The operator lowers a can gripper onto a pallet layer and needs something to push against the first row, so that the tool finds its place in both directions. Take the row's middle can as datum, with height zero at the can rims. Three 66 mm cans stand at −67, 0 and 67 mm along the row. Two flat brackets, each 48 mm wide and centred at ±42 mm, offer faces 33.5 mm from the row's centreline on the operator's side. They have M5 screws at ±28 and ±56 mm, 35 mm up, and end 26 mm up. The part must take 100 N outward, 70 mm below the rims, and stand splashes. Ten a year are made.

One bent sheet can locate the cans from two sides. The long leg covers the whole row, 204 mm, and the short leg folds round the end can for 51.5 mm. Both inner faces stand 0.5 mm off the cans, close enough to locate them without gripping.

The sheet is 125 mm high and reaches 75 mm below the rims. Its weakest place is at the screws, 105 mm above the load: 100 N x 105 mm = 10.5 N·m. If only the 96 mm of width at the two brackets worked, less the four holes, 3 mm sheet would see 95 MPa.

I choose 304 because rubbing cans would wear paint off. It is laser cut with its four 5.5 mm holes and bent once, at a 3 mm inner radius. The free corners are rounded to 8 mm, so that they don't catch cans or hands.

The model, in FreeCAD:

```python
"""Corner guide. Runs along the operator's side of the row and folds round the end can at Y = -67.

X points away from the operator, Y to the operator's left, both from the middle can's axis.
Z = 0 is the sheet's lower edge, 75 mm below the can rims.
"""

import math

import FreeCAD as App
import Part
from FreeCAD import Vector

CLEAR = {3: 3.4, 4: 4.5, 5: 5.5, 6: 6.6}
CAN_PITCH = 67
ROW_HALF = 1.5 * CAN_PITCH
GUIDE_L = 125
GUIDE_T = 3
CORNER_X, CORNER_TIP = -CAN_PITCH / 2 - GUIDE_T, 15
STRAP_Y = 42
STRAP_SCREWS = 28
STRAP_SCREW_Z = 110
STRAP_SPOTS = [s * STRAP_Y + k * STRAP_SCREWS / 2 for s in (-1, 1) for k in (-1, 1)]
X = Vector(1, 0, 0)
Z = Vector(0, 0, 1)


def bent_section(path, t):
    """Sheet of thickness t, bent at an inner radius of t, lying left of the path."""
    (x, y_end), (_, y), (x_end, _) = path
    cx, cy = x + 2 * t, y + 2 * t
    inner, outer = t * math.sqrt(0.5), 2 * t * math.sqrt(0.5)
    a, b = Vector(x, y_end, 0), Vector(x, cy, 0)
    c, d = Vector(cx, y, 0), Vector(x_end, y, 0)
    e, f = Vector(x_end, y + t, 0), Vector(cx, y + t, 0)
    g, h = Vector(x + t, cy, 0), Vector(x + t, y_end, 0)
    edges = [
        Part.LineSegment(a, b).toShape(),
        Part.Arc(b, Vector(cx - outer, cy - outer, 0), c).toShape(),
        Part.LineSegment(c, d).toShape(),
        Part.LineSegment(d, e).toShape(),
        Part.LineSegment(e, f).toShape(),
        Part.Arc(f, Vector(cx - inner, cy - inner, 0), g).toShape(),
        Part.LineSegment(g, h).toShape(),
        Part.LineSegment(h, a).toShape(),
    ]
    return Part.Face(Part.Wire(edges))


near = -ROW_HALF - GUIDE_T
section = bent_section([(CORNER_X, ROW_HALF), (CORNER_X, near), (CORNER_TIP, near)], GUIDE_T)
guide = section.extrude(Z * GUIDE_L)

# Round the corners at both ends of the sheet
corners = [
    e for e in guide.Edges
    if abs(e.Length - GUIDE_T) < 1e-4
    and (abs(e.CenterOfMass.x - CORNER_TIP) < 1e-4 or abs(e.CenterOfMass.y - ROW_HALF) < 1e-4)
]
guide = guide.makeFillet(8, corners)

for y in STRAP_SPOTS:
    guide = guide.cut(Part.makeCylinder(CLEAR[5] / 2, GUIDE_T, Vector(CORNER_X, y, STRAP_SCREW_Z), X))

result = guide
Part.show(result)
```
